Between a hydraulic rod and the ball on its end, a spacer keeps the joint's housing away from the cylinder. All distances run from the ball's centre toward the cylinder.

- The ball has a flat at 50 mm, 66 mm across.
- The rod's end is flat, 67 mm across inside its chamfer. With the rod fully in, this end is flush with the cylinder's face, which is 172 mm across.
- An M36 stud passes through ball and spacer into the rod and is stretched to 250 kN.
- The leg pushes and pulls with 54 kN, up to 100 times a second.
- The housing's front ring is 182 mm across with its face at 33 mm, and its mouth is 113 mm wide. It leans up to 25°.
- Leave at least 10 mm between ring and cylinder, and 5 mm between mouth and spacer.
- Make 72 a year.

The lean sets the length. At 25° the ring's edge reaches 33 cos 25° + 90 sin 25° = 68 mm toward the cylinder. A collar of 30 mm puts the cylinder's face at 80 mm and leaves 12 mm.

The diameter is 64 mm. It stays inside both flats, so the full rim of the collar is supported, and at 25° it clears the mouth by 5.5 mm. The bore is 36.2 mm, a close passage for the stud.

Under 250 kN the smaller end face, from 38.2 to 63 mm, carries 127 MPa. I use 42CrMo4, which takes that without creeping and losing the stud's stretch. The clamp force is more than four times the leg's pull, so the faces stay closed in normal running.

It is a plain turned piece, blackened, with small chamfers. The wider chamfer at the bore faces the rod. Two blind holes, 7 mm wide, lie opposite each other in the rim.

The model, in FreeCAD:

```python
"""Rod collar. z = 0 is its face on the ball, 50 mm from the ball's centre, and z runs toward the rod."""

import math
import FreeCAD as App
import Part
from FreeCAD import Vector

X = Vector(1, 0, 0)
Z = Vector(0, 0, 1)
STUD_D = 36
STUD_PLAY = 0.2
COLLAR_D, COLLAR_H = 64, 30
LEAD = 1


def outline(points):
    """A face through points: the half section (radius, z) of a turned piece."""
    corners = [Vector(r, 0, z) for r, z in points]
    return Part.Face(Part.makePolygon(corners + corners[:1]))


def drilled(at, into, d, depth, tip=118):
    """A drilled hole; tip is the drill's angle."""
    r, lead = d / 2, 0.5
    cone = r / math.tan(math.radians(tip / 2))
    bore = Part.makeCylinder(r, depth + lead, at - into * lead, into)
    return bore.fuse(Part.makeCone(r, 0, cone, at + into * depth, into))


STUD_BORE = STUD_D + STUD_PLAY
COLLAR_OUTSIDE = [(COLLAR_D / 2 - LEAD / 2, 0), (COLLAR_D / 2, LEAD / 2), (COLLAR_D / 2, COLLAR_H - LEAD / 2), (COLLAR_D / 2 - LEAD / 2, COLLAR_H)]
COLLAR_INSIDE = [(STUD_BORE / 2 + LEAD, COLLAR_H), (STUD_BORE / 2, COLLAR_H - LEAD), (STUD_BORE / 2, 0)]
COLLAR_HOLES = [drilled(Vector(side * COLLAR_D / 2, 0, 0.6 * COLLAR_H), X * -side, 7, 7) for side in (1, -1)]

part = outline(COLLAR_OUTSIDE + COLLAR_INSIDE).revolve(Vector(0, 0, 0), Z, 360)
for hole in COLLAR_HOLES:
    part = part.cut(hole)

result = part.removeSplitter()
Part.show(result)
```
